Both ends of a plotter's drive belt must be held on the flat back of a block, and be easy to reset by hand when the belt is tightened. The datum is midway between the block's two M3 threads, which are 21 mm apart. The belt ends come out of slots at ±3.7 mm and turn outward along the face, centred 5 mm below the datum. The belt is 6 mm wide with teeth every 2 mm, facing away from the block. It is 0.63 mm thick between teeth and 1.33 mm over them. Each end pulls with up to 78 N. A thousand are made a year.

Friction alone would depend on how hard the screws are turned, so the clamp grips the teeth. Six grooves on each side, 2 mm apart, share 78 N at 13 N a tooth. A ball mill of 0.75 mm radius cuts them in 6061, in a bar 40.5 x 15 mm with a 3 mm web.

The screws pass above the belt, so a plain bar would tilt. A heel along the top edge bears on the block instead, and the two jaws press the belt below. The heel stands 0.55 mm higher than the jaws. That is the gap left for 0.63 mm of belt, so the squeeze is 0.08 mm when the clamp lies parallel to the block.

The jaws start 7.75 mm from the middle, clear of the slots where the belt turns. Loosening two screws frees both ends.

CAD program (build123d, mm):

```python
"""Belt clamp. y up from its screws, its back on z = 0."""

from build123d import *

CLEAR = {2: 2.2, 3: 3.4, 4: 4.5, 5: 5.5}
BELT_PITCH = 2
CLAMP_SCREW_X, CLAMP_SCREW_Z = 10.5, 48.5
BELT_CLAMP_W, BELT_CLAMP_Z, BELT_CLAMP_T = 40.5, (39, 54), 3
JAW_X, JAW_TOP, JAW_H, HEEL_Z, HEEL_H = 7.75, 46.6, 1, 52, 1.55  # the heel leaves the belt 0.55
GROOVE_X, GROOVE_COUNT, GROOVE_R = 9, 6, 0.75
SIDES = (-1, 1)
GROOVES = [s * (GROOVE_X + k * BELT_PITCH) for s in SIDES for k in range(GROOVE_COUNT)]

# Two toothed jaws press the belt, and a heel bears on the block
low, high = (z - CLAMP_SCREW_Z for z in BELT_CLAMP_Z)
corner = (Align.CENTER, Align.MIN, Align.MIN)
with BuildPart() as clamp:
    with Locations((0, low, 0)):
        Box(BELT_CLAMP_W, high - low, BELT_CLAMP_T, align=corner)
        with GridLocations(BELT_CLAMP_W / 2 + JAW_X, 0, 2, 1):
            Box(BELT_CLAMP_W / 2 - JAW_X, JAW_TOP - BELT_CLAMP_Z[0], BELT_CLAMP_T + JAW_H, align=corner)
    with Locations((0, HEEL_Z - CLAMP_SCREW_Z, 0)):
        Box(BELT_CLAMP_W, BELT_CLAMP_Z[1] - HEEL_Z, BELT_CLAMP_T + HEEL_H, align=corner)
    with BuildSketch(Plane.XZ), Locations(*[(x, BELT_CLAMP_T + JAW_H) for x in GROOVES]):
        Circle(GROOVE_R)
    extrude(amount=-low, mode=Mode.SUBTRACT)
    with GridLocations(2 * CLAMP_SCREW_X, 0, 2, 1):
        Hole(CLEAR[3] / 2)

result = clamp.part
```
